Behind a cargo bed's sill, a cross bar with rubber buffers catches the opened tailgate; two of these parts hold that bar. Take the top of the sill's rear face as datum. The sill is 80 mm high with 4 mm corner radii. The bar is a 30 mm square tube with 3 mm corners, and the middle of its near face lies 94 mm behind and 88.5 mm below the datum, leaning 20° from upright.

The gate's hinge axis is 12 mm behind and 7.5 mm below the datum. The gate's lower corner swings round it at 18 mm radius, and the open gate slopes down at 20° with its underside 13 mm from the axis. Each part takes 1.25 kN, square to the open gate, through the bar's middle. Outdoor use; 6,000 a year.

The load lies in one plane, so a flat web on edge carries it best: 3 mm S235 plate, cut by laser, tumbled, welded and painted.

At the sill it is 72 mm high, the whole flat between the tube's corner radii. At the bar it is 24 mm, again just the flat. Between them it tapers as the bending falls. The highest stress comes about a quarter of the way out, where the web is 41.6 mm deep: 1,250 N x 86 mm over 3 x 41.6²/6 mm³ is about 125 MPa, against 235.

The upper edge drops steeply beside the sill before it runs out to the bar. This keeps it about 9 mm clear of the gate's corner as the gate comes down. The outline has no holes, and both weld edges are straight.

CAD program (CadQuery, mm):

```python
"""Buffer arm, seen from the side: x points forward, y up. The brief's datum lies at (0, -1.5)."""

import math

import cadquery as cq

FLOOR_T = 1.5
STRIP_T = 3
PLATE_T = 6
THIN, THICK = 1.5, 2  # tube walls
BAR, SILL_H = 30, 80  # the bar's square tube, and the sill's height
BUFFER_H = 20
LEAF_REACH = 12
GATE_OPEN = 110
GATE_Z = -9
GATE_GAP = 5
GATE_T = 20
GATE_IN = LEAF_REACH - GATE_GAP
GATE_OUT = GATE_IN - GATE_T
BUFFER_Z = 120
BUMPER_Y = GATE_OUT - BUFFER_H - BAR / 2
SIDES = (-1, 1)


def gate_point(x, y):
    """A point of the gate, swung open about its hinge."""
    a = math.radians(GATE_OPEN)
    return (
        -LEAF_REACH + x * math.cos(a) - y * math.sin(a),
        GATE_Z + x * math.sin(a) + y * math.cos(a),
    )


flat, top, low = BAR / 2 - 2 * THIN, -FLOOR_T - 2 * THICK, -FLOOR_T - SILL_H + 2 * THICK
ends = [gate_point(BUMPER_Y - s * flat, BUFFER_Z - BAR / 2) for s in SIDES]

result = (
    cq.Workplane("XY")
    .polyline([(0, low), (0, top), (-LEAF_REACH / 2, top), (-LEAF_REACH, top - GATE_T - PLATE_T), *ends])
    .close()
    .extrude(STRIP_T / 2, both=True)
)
```
